On the base of a positioner stand three low connector boxes. This is the middle piece of one: it holds the two sockets into which the customer's leads are pushed by hand. 600 a year.

Datum: centre of the base's underside, u outward, w across, z up. The base's top lies at z 12.

- Sockets at u 92.6, w ±12.1. The M12 body has two flats, 11 mm apart, that face ±w and must set the key's direction. A 15 mm flange bears from below at z 18, and a round nut holds from above. A circuit board, u 65 to 99.3, w ±19, hangs from them.
- M2.5 screws into the base at u 102.7, w ±18.8, through spacers from z 12 to 18.
- On both sides a separate wing lies on this piece from w ±9 outward. It closes the side inward of u 88, where cables come in.

Stay between u 45 and 109.

Stainless 304 sheet, 1 mm thick, laser-cut and bent: no tool is needed for 600 a year, and the laser cuts the flatted socket holes directly.

The plate lies at z 18 to 19, so the socket flanges meet its underside. The holes are 12.1 mm with flats 11.1 mm apart, which keep each socket from turning. Every socket sits 12 mm from a screw on a spacer, so the lid hardly bows when a plug is pushed in.

Four walls are bent down to the base's top: one at each end, and one on each side from u 88 outward. Inward of that the sides stay open for the cables, and the plate narrows from 41 mm to 29 mm between its bends. The screw holes are 2.9 mm. Their edges lie only 0.25 mm from where the side bends begin and 0.55 mm from the end bend, where about 2 mm is needed, so bending would pull lasered holes out of round. So these two are left out of the laser's cut and drilled to 2.9 mm after bending. The model shows the finished piece with both holes: take them out of the flat pattern that is unfolded from it.

The model, in FreeCAD:

```python
"""Box lid."""

import math
import FreeCAD as App
import Part
from FreeCAD import Vector

CLEAR = {2: 2.4, 2.5: 2.9, 3: 3.4, 4: 4.5}
BASE_T = 12
SHEET_T, BEND_R, LID_TOP = 1, 1, 19
LID_U, LID_W, LID_SIDE_U = (55.5, 106.7), 22.5, 88  # the side walls end at the wings
LID_WING = -28.5
LID_SCREW, SOCKET_AT = (102.7, 18.8), (92.6, 12.1)
SOCKET_D = 12
SOCKET_FLATS = 11
SOCKET_PLAY = 0.1
ROOT2 = math.sqrt(2)


def both_sides(point):
    return [(point[0], side * point[1]) for side in (-1, 1)]


SETBACK = BEND_R + SHEET_T
EDGE_W = LID_W - SETBACK
WING_BACK = (LID_U[0] + SETBACK, LID_U[0] + SETBACK + (LID_WING - SETBACK) * ROOT2)
LID_HALF = [(LID_U[1] - SETBACK, EDGE_W), (LID_SIDE_U, EDGE_W), (EDGE_W - (LID_WING - SETBACK) * ROOT2, EDGE_W), WING_BACK]
LID_FLAT = LID_HALF + [(u, -w) for u, w in LID_HALF[::-1]]  # to where the bends begin
LID_WALL_H = LID_TOP - SETBACK - BASE_T


def lid_walls():
    """For each wall: the ends of its bend."""
    return [(LID_FLAT[k - 1], LID_FLAT[k]) for k in (1, 7, 4, 0)]


def bent_wall(p, q, top, height):
    """A bend and the wall below it."""
    start, end = Vector(*p, top - SETBACK), Vector(*q, top - SETBACK)
    out = (end - start).cross(Vector(0, 0, 1)).normalize()
    outer = BEND_R + SHEET_T

    def at(away, up):
        return start + out * away + Vector(0, 0, up)

    def arc(radius):
        return Part.Arc(at(0, radius), at(radius / ROOT2, radius / ROOT2), at(radius, 0)).toShape()

    section = Part.Wire([
        arc(BEND_R),
        Part.makeLine(at(BEND_R, 0), at(BEND_R, -height)),
        Part.makeLine(at(BEND_R, -height), at(outer, -height)),
        Part.makeLine(at(outer, -height), at(outer, 0)),
        arc(outer),
        Part.makeLine(at(0, outer), at(0, BEND_R)),
    ])
    return Part.Face(section).extrude(end - start)


def socket_hole(x, y, play=0):
    """The socket's thread with its two flats, through the sheet."""
    bottom = LID_TOP - SHEET_T
    flats = SOCKET_FLATS + play
    thread = Part.makeCylinder((SOCKET_D + play) / 2, SHEET_T, Vector(x, y, bottom))
    return thread.common(Part.makeBox(2 * SOCKET_D, flats, SHEET_T, Vector(x - SOCKET_D, y - flats / 2, bottom)))


def folded(flat, walls, top):
    """A sheet at this height, with its walls bent down."""
    corners = [Vector(u, w, top - SHEET_T) for u, w in flat]
    sheet = Part.Face(Part.makePolygon(corners + corners[:1])).extrude(Vector(0, 0, SHEET_T))
    return sheet.multiFuse([bent_wall(p, q, top, LID_WALL_H) for p, q in walls]).removeSplitter()


lid = folded(LID_FLAT, lid_walls(), LID_TOP)
for x, y in both_sides(SOCKET_AT):
    lid = lid.cut(socket_hole(x, y, SOCKET_PLAY))
for x, y in both_sides(LID_SCREW):
    # drilled after bending, as the bends are too near for lasered holes
    lid = lid.cut(Part.makeCylinder(CLEAR[2.5] / 2, LID_TOP, Vector(x, y, 0)))

result = lid
Part.show(result)
```
